A small worm drive in a prosthetic hand needs a bearing at the motor end of its worm. Measured from the gearhead's front face, the worm's steel journal, 3.47 mm in diameter, starts at a 5 mm collar 2.7 mm away and ends 0.2 mm short of the face. The surrounding housing is bored 8.5 mm. It is lowered over bearing and worm while they stand on the upright motor. Later the worm wheel comes in through a window in the housing's side. Its axis lies square to the worm's, 11.05 mm from it and 6.5 mm from the gearhead's face. The wheel is 4.4 mm wide and hollowed to suit the worm: 16.3 mm across at its middle and 17 mm toward its sides.

The journal turns at up to 280 rpm. It presses sideways with 75 N at stall and about 230 N, standing still, when the drive's clutch slips. Thrust is taken elsewhere. There is grease but no seal. Six are used per hand, 720 a year.

With 2.7 mm of length and slow turning, a plain bush is enough. I turn it from phosphor bronze, ream it and part it off in one set-up, which keeps bore and outside concentric.

It is 2.5 mm long, bears against the gearhead's face and leaves 0.2 mm to the worm's collar, so it never brakes the worm. After the chamfers, 1.8 mm of the journal bears: 75 / (3.5 x 1.8) = 12 MPa at stall and 36 MPa when the clutch slips.

The bore is 3.5 mm, for 0.03 mm of running play. The outside is 8.47 mm, which slides into the housing and leaves a film for retaining compound. A 0.7 mm chamfer on the worm's side guides the housing as it comes down. It also keeps the bush clear of the wheel's teeth, by only 0.06 mm, so it may come out slightly larger but not smaller; with a 0.3 mm chamfer the teeth would strike the bush.

The model, in CadQuery:

```python
"""Nose bush. Z runs along the worm from its middle toward the motor; the gearhead's front face is at z = 6.5."""

import cadquery as cq

LEAD_IN = 0.3
RUNNING_FIT = 0.03
CHAMBER_D = 8.5
NOSE_BUSH_START = 4
NOSE_BUSH_BORE = 3.5
NOSE_FACE = 6.5

NOSE_BUSH_D = CHAMBER_D - RUNNING_FIT

result = (
    cq.Workplane("XY", origin=(0, 0, NOSE_BUSH_START))
    .circle(NOSE_BUSH_D / 2)
    .circle(NOSE_BUSH_BORE / 2)
    .extrude(NOSE_FACE - NOSE_BUSH_START)
    .faces("<Z")
    .edges(cq.selectors.RadiusNthSelector(0))
    .chamfer(LEAD_IN)
    .faces("<Z")
    .edges(cq.selectors.RadiusNthSelector(-1))
    .chamfer(0.7)
)
```
